On a coil tattoo machine this terminal carries the adjustable contact screw, an M3 that must cross its axis 8.9 mm from the face resting on a solder lug. An M4 screw enters 4.1 mm through that face and clamps the piece at whatever angle the user chooses by hand. From the free end, a bought nylon thumb screw, M4 x 6 with an 8 mm head, has to press on the contact screw and hold its setting. The contact can push back with 13 N, 6 mm off the post's axis, while about 1 A flows; 30,000 a year.

Three screws meet in this post, so their lengths set its own. The thumb screw's tip rests on the M3 at 8.9 + 1.5 = 10.4 mm and its head would sit at 16.4 mm. I stop the post at 15.7 mm, which leaves 0.7 mm for tightening.

Free-cutting brass C360 conducts well and turns easily from 8 mm bar. One 3.3 mm hole runs right through. It is tapped M4 for 5.4 mm from the lug face, enough for 4.1 mm of screw, and from the free end down to the contact screw.

The neck is 6.5 mm across and leaves 1.25 mm of wall beside the M4 threads; the M3 thread crosses both walls. Knurled 8 mm collars at both ends give the fingers a grip for swivelling, and each runs into the neck over a small bead.

The model, in FreeCAD:

```python
"""Front post."""

from math import cos, pi, sin
import FreeCAD as App
import Part
from FreeCAD import Vector

M3 = 3
M4 = 4
M4_PITCH = 0.7
TAP_DRILL = M4 - M4_PITCH
CHAMFER = 0.3
KNURL_PITCH = 1
KNURL_DEPTH = 0.3
SHEET = 2.5  # thickness of the frame's side plate, which carries the post
SIDE = 13
BUSH_T = 1
LUG_T = 0.6
POST_Z = SIDE - SHEET - BUSH_T - LUG_T
POST_D, COLLAR_D, COLLAR_L, FRONT_POST_L = 6.5, 8, 1.6, 15.7
BEAD_D, BEAD_L, FLARE_L = 7.3, 1, 1
POST_THREAD = 5.4


def turned(corners):
    """A solid of revolution about z, from the corners of its half section."""
    points = [Vector(r, 0, z) for r, z in corners]
    face = Part.Face(Part.makePolygon(points + points[:1]))
    return face.revolve(Vector(0, 0, 0), Vector(0, 0, 1), 360)


def serrations(d):
    """The section of a straight knurl."""
    teeth = round(pi * d / KNURL_PITCH)
    tooth = ((d / 2, -0.2), (d / 2, 0.2), (d / 2 - KNURL_DEPTH, 0.5))
    return [Vector(r * cos(2 * pi * (k + f) / teeth), r * sin(2 * pi * (k + f) / teeth), 0) for k in range(teeth) for r, f in tooth]


def knurled(d, length):
    points = serrations(d)
    return Part.Face(Part.makePolygon(points + points[:1])).extrude(Vector(0, 0, length))


neck, bead, collar, end = POST_D / 2, BEAD_D / 2, COLLAR_D / 2, FRONT_POST_L
half = [(0, 0), (collar - CHAMFER, 0), (collar, CHAMFER), (collar, COLLAR_L), (bead, COLLAR_L + CHAMFER),
        (bead, COLLAR_L + BEAD_L), (neck, COLLAR_L + BEAD_L + FLARE_L)]  # the collar on the lug
post = knurled(COLLAR_D, end).common(turned([*half, *[(r, end - z) for r, z in half[::-1]]]))
post = post.cut(Part.makeCylinder(TAP_DRILL / 2, end))
post = post.cut(Part.makeCylinder(M4 / 2, POST_THREAD))
# thread of the lock screw
post = post.cut(Part.makeCylinder(M4 / 2, end, Vector(0, 0, POST_Z)))
post = post.cut(Part.makeCylinder(M3 / 2, 2 * COLLAR_D, Vector(-COLLAR_D, 0, POST_Z), Vector(1, 0, 0)))

result = post.removeSplitter()
Part.show(result)
```
